- Holds two upright 5 mm side walls at their distance, high at the rear of a tilting turntable's housing.
- Inner faces of the walls: 226 mm apart. Each has a 6.6 mm hole on the bar's axis.
- It goes in from the rear, when the walls already stand and the tilting cradle is between them. It must come out again for repairs.
- A motor on the cradle swings up to within 12 mm of the bar's axis.
- The tilt gear's side force pulls the walls apart with up to 0.6 kN.
- 200 a year.

The bar has to slip between standing walls, so nothing may project from its ends. I cut it to the walls' 226 mm and tap both ends M6, and a screw through each wall draws the wall against the end face. An M6 x 16 screw leaves 11 mm in the bar after the 5 mm wall, and the thread is 14 mm deep.

The swinging motor limits the diameter. Bright C45 bar of 16 mm leaves 4 mm of air, and still gives each wall a broad, square face to sit on.

The pull of 600 N falls on the screw's core of about 20 mm², 30 MPa, so the bar itself is hardly loaded. The lathe only faces, chamfers and taps the ends; the bar's drawn surface stays and is blackened.

CAD program (build123d, mm):

```python
"""Tie bar."""

from build123d import *

PITCH = {3: 0.5, 4: 0.7, 5: 0.8, 6: 1, 8: 1.25, 10: 1.5, 12: 1.75}
TAP_DRILL = {3: 2.5, 4: 3.3, 5: 4.2, 6: 5, 8: 6.8, 10: 8.5, 12: 10.2}
TAP_LEAD = 2  # pitches of drilled hole under a blind thread
inner = 113
tie_d = 16


def flat(points, plane=Plane.XY, rounds=()):
    """A polygon; rounds lists (corner's number, radius)."""
    with BuildSketch() as s:
        Polygon(*points, align=None)
        for k, radius in rounds:
            fillet(s.vertices().sort_by_distance((*points[k], 0))[0], radius)
    return plane * s.sketch


def discs(points, d, plane=Plane.XY):
    with BuildSketch(plane) as s:
        with Locations(*points):
            Circle(d / 2)
    return s.sketch


def stepped(start, *steps, edge=0.5):
    """The (radius, z) line of a shaft or bore from z = start through steps of (diameter, end); outer corners are chamfered."""
    line = []
    for k, (d, end) in enumerate(steps):
        r, before, after = d / 2, steps[k - 1][0] / 2 if k else 0, steps[k + 1][0] / 2 if k + 1 < len(steps) else 0
        line += [(r - c, start), (r, start + c)] if (c := min(edge, r - before)) > 0.15 else [(r, start)]
        line += [(r, end - c), (r - c, end)] if (c := min(edge, r - after)) > 0.15 else [(r, end)]
        start = end
    return [p for k, p in enumerate(line) if not k or p != line[k - 1]]


def half(outside, inside=None, rounds=()):
    """The half section of a turned piece."""
    inside = inside or [(0, outside[0][1]), (0, outside[-1][1])]
    return flat([*outside, *inside[::-1]], Plane.XZ, rounds)


def facing(origin, normal, x=(1, 0, 0)):
    return Plane(origin, x_dir=x, z_dir=normal)


def drill(plane, points, d, depth):
    extrude(discs(points, d, plane), -depth, mode=Mode.SUBTRACT)


def tap(plane, points, m, depth):
    drill(plane, points, m, depth)
    drill(plane, points, TAP_DRILL[m], depth + TAP_LEAD * PITCH[m])


tie_line, tie_thread = stepped(-inner, (tie_d, inner)), 14

with BuildPart() as p:
    revolve(half(tie_line), Axis.Z)
    for way in (1, -1):
        tap(facing((0, 0, way * inner), (0, 0, way)), [(0, 0)], 6, tie_thread)

result = p.part
```
